A coil winder's wire guide sits outside the cabinet on a bar, which a carriage inside pushes in and out through a ball bush. x runs outward from the carriage's outer face, with the carriage at zero.

- Carriage: 20 mm seat, 20 mm deep; an M8 screw from behind reaches 15 mm into the bar, and an M6 set screw presses from above at x −10.
- Ball bush for a 20 mm shaft, x 146 to 188. Travel −5 to +130 mm.
- Guide arm: 16 mm bore, x 250 to 266, clamped by hand. It lifts 40°, limited by a notch in its outer face that fits a round stop of 7 mm under the bar at x 265.5.
- The wire pulls with 30 N at x 288.5 and twists the bar with up to 4.0 N m.
- Bending of the free length beyond the bush: below 0.1 mm at the wire.
- Exposed to enamel dust. Yearly need: 500.

At full travel the wire pulls 230 mm beyond the bush, so stiffness sets the diameter. As a plain cantilever, 20 mm gives 30 × 230³ / (3 × 210,000 × 7,854) = 0.07 mm; 16 mm would give 0.18 mm. The bush's balls need a hard surface, so I take ground, hardened shafting and machine only its ends.

The inner end has an M8 thread 20 mm deep. A flat 1 mm deep and 10 mm long lies under the carriage's set screw, so the arm's torque cannot turn the bar.

At the outer end a neck of 15.96 mm, 22 mm long, carries the arm. The arm rests against the 2 mm shoulder and turns freely once its clamp is slack.

Under the neck's end is a flat with an M4 thread. The 7 mm head of a cap screw there is the stop in the arm's notch, and it also keeps a slack arm from sliding off. The whole bar is 292 mm long.

The part in FreeCAD (millimetres):

```python
"""Traverse bar.

z runs outward from the bar's inner end, which lies at x -20 in the brief; +x points up.
Names that end in _X are places counted from the cabinet's left side, where the brief's zero lies at 144.
"""

import FreeCAD as App
import Part
from FreeCAD import Vector

CAP_HEAD = {3: (5.5, 2.5), 4: (7, 3), 5: (8.5, 4), 6: (10, 5), 8: (13, 6)}  # across, key
SLIP = 0.04  # taken off a shaft that slides into its bore
BAR_D = 20
BAR_NECK = 16
BAR_SEAT = 20
BAR_FLAT = (9, 5, 10)  # takes the guide arm's torque, under a set screw: from the axis, from the end, long
CARRIAGE_X = 114
CARRIAGE_T = 30
GUIDE_X = 394
GUIDE_T = 16
GUIDE_STOP = 4
GUIDE_NOTCH = 4.2
NECK_L = GUIDE_T + 6
GUIDE_STOP_R, GUIDE_STOP_SEAT = CAP_HEAD[GUIDE_STOP][0] / 2, BAR_NECK / 2 - 1
GUIDE_STOP_X = GUIDE_X + GUIDE_T - GUIDE_NOTCH + 0.2 + GUIDE_STOP_R
BAR_X = CARRIAGE_X + CARRIAGE_T - BAR_SEAT
NECK_FLAT = GUIDE_STOP_X - GUIDE_STOP_R - 0.5 - BAR_X  # from here to the bar's end


def turned(*steps, c=0):
    """Half section about z, revolved: each step is (diameter, length), with both ends chamfered by c."""
    line, z = [], 0
    for d, length in steps:
        line += [(d / 2, z), (d / 2, z + length)]
        z += length
    first, last = line[0][0], line[-1][0]
    line = [(0, 0), (first - c, 0), (first, c), *line[1:-1], (last, z - c), (last - c, z), (0, z), (0, 0)]
    section = Part.Face(Part.makePolygon([Vector(x, 0, z) for x, z in line]))
    return section.revolve(Vector(0, 0, 0), Vector(0, 0, 1), 360)


def flat(x, z, length):
    """Cutter for a flat, from x towards +x."""
    return Part.makeBox(4, 12, length, Vector(x, -6, z))


bar = turned((BAR_D, GUIDE_X - BAR_X), (BAR_NECK - SLIP, NECK_L), c=1)  # rod LM20
bar = bar.cut(Part.makeCylinder(8 / 2, 20))
bar = bar.cut(flat(*BAR_FLAT))
bar = bar.cut(flat(-GUIDE_STOP_SEAT - 4, NECK_FLAT, NECK_L))
bar = bar.cut(
    Part.makeCylinder(GUIDE_STOP / 2, 11, Vector(-GUIDE_STOP_SEAT, 0, GUIDE_STOP_X - BAR_X), Vector(1, 0, 0))
)

result = bar
Part.show(result)
```
